- Floor of a 43 kg benchtop analyzer; carries the electronics and the legs of an upper deck. 100 a year.
- Datum: x from the middle, y rearward from the corner posts' front, z up from the underside.
- Legs above: M6, 12 × 3 mm spigots, at x ±122, y 38 and 442. Feet below: M6 studs, x ±107, y 54 and 426.
- Posts fill x ±138 to ±148, y 5 to 32; M4 along x at y 20, z 6.
- Rear panel at y 476: M4 at x ±105, z 6. Front lugs below: M4 at (±100, 14).
- Side panels are held sideways, not carried, by 4 mm pins below: x ±143, y 70, 250, 430.
- Supply: M4, 70 × 150 about (83, 185). Computer: M3, 48 × 60 about (101, 368).
- M3 standoffs: 78 × 92 about (−28, 60); 62 × 82 about (−25, 162), (−108, 125), (−25, 262), (−108, 275).
- Air screens below, 60 square, M3 at 50: (58, 40), (−28, 60), (−25, 162).
- Earth screws, M4: (45, 455), (25, 455), (44, 345).

Nearly everything here is a hole square to the flat faces, so the base is a single plate of 6061, milled from tooling plate and turned over once for the air screens' threads and to break the lower edges. Edge holes and through threads follow in a jig.

The plate is 12 mm thick because posts and rear panel screw into its edge: an M4 thread at mid-thickness keeps 4 mm of metal above and below. Bending asks for less. Each foot stands only 22 mm from a leg's axis, so a quarter of the weight, 105 N, bends the plate with about 2.3 N m.

The legs' spigots sit in 12 mm counterbores 3.5 mm deep, so each leg bears on its shoulder. The front corners are notched for the posts. Each notch runs 8 mm past its post, which keeps the cutter's 7 mm corner radius clear of it. The standoffs' threads are blind. Three 56 mm openings let air through behind the screens.

The model, in CadQuery:

```python
"""Base. z = 0 is the bench, 22 below the plate's underside; x and y are the brief's."""

import math
import cadquery as cq

UP = (0, 0, 1)
DOWN = (0, 0, -1)
RIGHT = (1, 0, 0)
REAR = (0, 1, 0)
SIDES = (1, -1)
HALF = 160
DEPTH = 480
SKIRT = 20
TRIM = 12
INNER = HALF - TRIM
FEET = [(s * 107, y) for s in SIDES for y in (54, 426)]
SHEET = 2
WING_X, WING_Y = INNER - 10, (5, 32)
BACK = DEPTH - 2 * SHEET
PANEL_PINS = (70, 250, 430)
PLATE, PLATE_HALF, PLATE_FRONT = 12, 152, 5
BASE_LOW = SKIRT + SHEET
BASE_TOP = BASE_LOW + PLATE
SPIGOT_D = 12
SPIGOT_L = 3
LEGS = [(s * 122, y) for s in SIDES for y in (38, 442)]
FRAME_X = 143
SUPPLY_AT = (83, 185)
COMPUTER_AT = (101, 368)
BOARD_HOLES = (62, 82)
POWER_BOARD_HOLES = (78, 92)
POWER_BOARD_AT, STATION_BOARDS, STEPPER_BOARDS = (-28, 60), [(-25, 162), (-108, 125)], [(-25, 262), (-108, 275)]
EARTH_AT, BONDS_AT = (45, 455), [(25, 455), (44, 345)]
MESH, MESH_OPENING, MESH_HOLES, MESHES = (60, 0.8), 56, 50, [(58, 40), POWER_BOARD_AT, STATION_BOARDS[0]]
PITCH = {2: 0.4, 2.5: 0.45, 3: 0.5, 4: 0.7, 5: 0.8, 6: 1, 8: 1.25}
CLEARANCE = {2: 2.4, 2.5: 2.9, 3: 3.4, 4: 4.5, 5: 5.5, 6: 6.6}
PRESS = 0.02  # a pressed dowel's hole is reamed so much under size
DRILL_POINT = math.tan(math.radians(20))


def square(a, b=None, about=(0, 0)):
    return [(about[0] + i * a / 2, about[1] + j * (b or a) / 2) for i in SIDES for j in SIDES]


def pair(a, b=0, about=(0, 0)):
    return [(about[0] + s * a / 2, about[1] + s * b / 2) for s in SIDES]


def tap_depth(d, length, grip):
    """A pitch and a half past the screw's tip, to the next half millimetre."""
    return math.ceil(2 * (length - grip + 1.5 * PITCH[d])) / 2


def threaded(plane, spots, d, depth):
    """Blind tapped holes down from the plane; each runs on at its core size to the drill's point."""
    core = d - PITCH[d]
    end = depth + 2 * PITCH[d]
    hole = (
        cq.Workplane("XZ")
        .polyline([
            (0, 0),
            (d / 2, 0),
            (d / 2, -depth),
            (core / 2, -depth),
            (core / 2, -end),
            (0, -end - core / 2 * DRILL_POINT),
        ])
        .close()
        .revolve(360, (0, 0), (0, 1))
        .val()
    )
    return cq.Workplane(plane).pushPoints(spots).eachpoint(lambda place: hole.moved(place))


# Base in plan, notched for the corner posts.
NOTCH_Y = WING_Y[1] + 8
base = (
    cq.Workplane("XY", origin=(0, 0, BASE_LOW))
    .polyline([
        (-WING_X, PLATE_FRONT),
        (WING_X, PLATE_FRONT),
        (WING_X, NOTCH_Y),
        (PLATE_HALF, NOTCH_Y),
        (PLATE_HALF, BACK),
        (-PLATE_HALF, BACK),
        (-PLATE_HALF, NOTCH_Y),
        (-WING_X, NOTCH_Y),
    ])
    .close()
    .extrude(PLATE)
    .edges("|Z")
    .edges(cq.selectors.BoxSelector((-WING_X - 1, NOTCH_Y - 1, BASE_LOW), (WING_X + 1, NOTCH_Y + 1, BASE_TOP)))
    .fillet(7)
)

base = (
    base.faces(">Z")
    .workplane(origin=(0, 0, BASE_TOP))
    # the bay's air openings, each behind a wire mesh
    .pushPoints(MESHES)
    .hole(MESH_OPENING)
    .pushPoints(LEGS)
    .cboreHole(CLEARANCE[6], SPIGOT_D, SPIGOT_L + 0.5)
    .pushPoints(FEET)
    .hole(6)
    .pushPoints(square(70, 150, about=SUPPLY_AT))
    .hole(CLEARANCE[4])
    .pushPoints(square(48, 60, about=COMPUTER_AT))
    .hole(CLEARANCE[3])
    # earth stud, bond screws and the front's low screws
    .pushPoints([EARTH_AT, *BONDS_AT, *pair(200, about=(0, 14))])
    .hole(4)
    .pushPoints([(s * FRAME_X, y) for s in SIDES for y in PANEL_PINS])
    .hole(4 - PRESS)
)

# standoffs
STANDOFFS = square(*POWER_BOARD_HOLES, about=POWER_BOARD_AT)
for board in STATION_BOARDS + STEPPER_BOARDS:
    STANDOFFS += square(*BOARD_HOLES, about=board)
base = base.cut(threaded(cq.Plane((0, 0, BASE_TOP), RIGHT, UP), STANDOFFS, 3, 7))

# mesh screws, from below
for x, y in MESHES:
    under = cq.Plane((x, y, BASE_LOW), RIGHT, DOWN)
    base = base.cut(threaded(under, square(MESH_HOLES), 3, tap_depth(3, 6, MESH[1])))

# post screws, from the sides
for s in SIDES:
    side = cq.Plane((s * WING_X, 20, BASE_LOW + PLATE / 2), REAR, (s, 0, 0))
    base = base.cut(threaded(side, [(0, 0)], 4, tap_depth(4, 20, INNER - WING_X)))

# rear screws
rear = cq.Plane((0, BACK, BASE_LOW + PLATE / 2), RIGHT, REAR)
base = base.cut(threaded(rear, pair(210), 4, tap_depth(4, 10, SHEET)))

result = base
```
